The tilting head of a small robot is moved by a link, and the link needs a fixed point on the turntable below it. That is this piece; 200 a year.

Datum: the turntable's top face at the piece's centre, x to the rear. The turntable has a groove there, 1.5 deep, 18.4 long in x and 5.2 wide. Screws of 2.5 mm come up through it at x = ±4 and end 7 mm above the turntable's top.

The link's pin is at x = 0, 13 mm up: a 2 mm tapping screw that clamps a 3 mm bush against the piece's left face. That face lies 2.5 mm from the groove's centreline, and the link's middle runs 1.65 mm outside it.

The link pulls with up to 60 N, forward and 40° upward. With the head fully raised, a crank hub 7.4 across comes to 11.1 mm from the pin, centre to centre, in this piece's own plane.

The groove and the left face fix a 5 mm plate on edge, so a small piece routed from PVC sheet does the job.

The 60 N splits into 46 N forward and 39 N up. At the turntable the forward part gives 46 x 13 = 598 N mm. I make the foot 16 mm long, which brings that to about 3 MPa. The link pulls 4.15 mm off the plate's middle, which adds 39 x 4.15 = 162 N mm across the thickness, or 2.4 MPa. With the direct pull the total is about 6 MPa, a small part of PVC's strength.

Above 8 mm the sides taper to a 4 mm radius about the pin. That leaves 3.2 mm of material round the 1.6 pilot and 3.4 mm to the crank's hub.

The foot enters the groove by 1.5, which locates it. Two 2.0 pilots, 9.5 deep, give the screws 8.5 mm of grip against the upward pull.

CAD program (CadQuery, mm):

```python
"""Link post, drawn lying flat: x to the rear, y up from the turntable's top, z to the left from the piece's right face."""

import math
import cadquery as cq

SHEET = 5  # yellow PVC
PILOT, PILOT_DEPTH = 2.0, 8  # screws of 2.5
SMALL_PILOT = 1.6
HOUSING = 1.5
POST_Z = 13
POST_R = 4
POST_HALF = 8
POST_FOOT = 8
POST_SCREWS = (-4, 4)


def tapered(half, reach, radius):
    """The point where a line from (half, reach) touches the circle about the origin on its +x side."""
    angle = math.atan2(reach, half) - math.copysign(math.acos(radius / math.hypot(half, reach)), reach)
    return radius * math.cos(angle), radius * math.sin(angle)


def make_link_post():
    x, y = tapered(POST_HALF, POST_FOOT - POST_Z, POST_R)
    post = (
        cq.Workplane("XY")
        .moveTo(-x, POST_Z + y)
        .lineTo(-POST_HALF, POST_FOOT)
        .lineTo(-POST_HALF, -HOUSING)
        .lineTo(POST_HALF, -HOUSING)
        .lineTo(POST_HALF, POST_FOOT)
        .lineTo(x, POST_Z + y)
        .threePointArc((0, POST_Z + POST_R), (-x, POST_Z + y))
        .close()
        .extrude(SHEET)
        .faces(">Z")
        .workplane(origin=(0, POST_Z, SHEET))
        .hole(SMALL_PILOT)
    )
    edge_pilots = (
        cq.Workplane("XZ", origin=(0, -HOUSING, SHEET / 2))
        .pushPoints([(x, 0) for x in POST_SCREWS])
        .circle(PILOT / 2)
        .extrude(-(PILOT_DEPTH + HOUSING))
    )
    return post.cut(edge_pilots)


result = make_link_post()
```
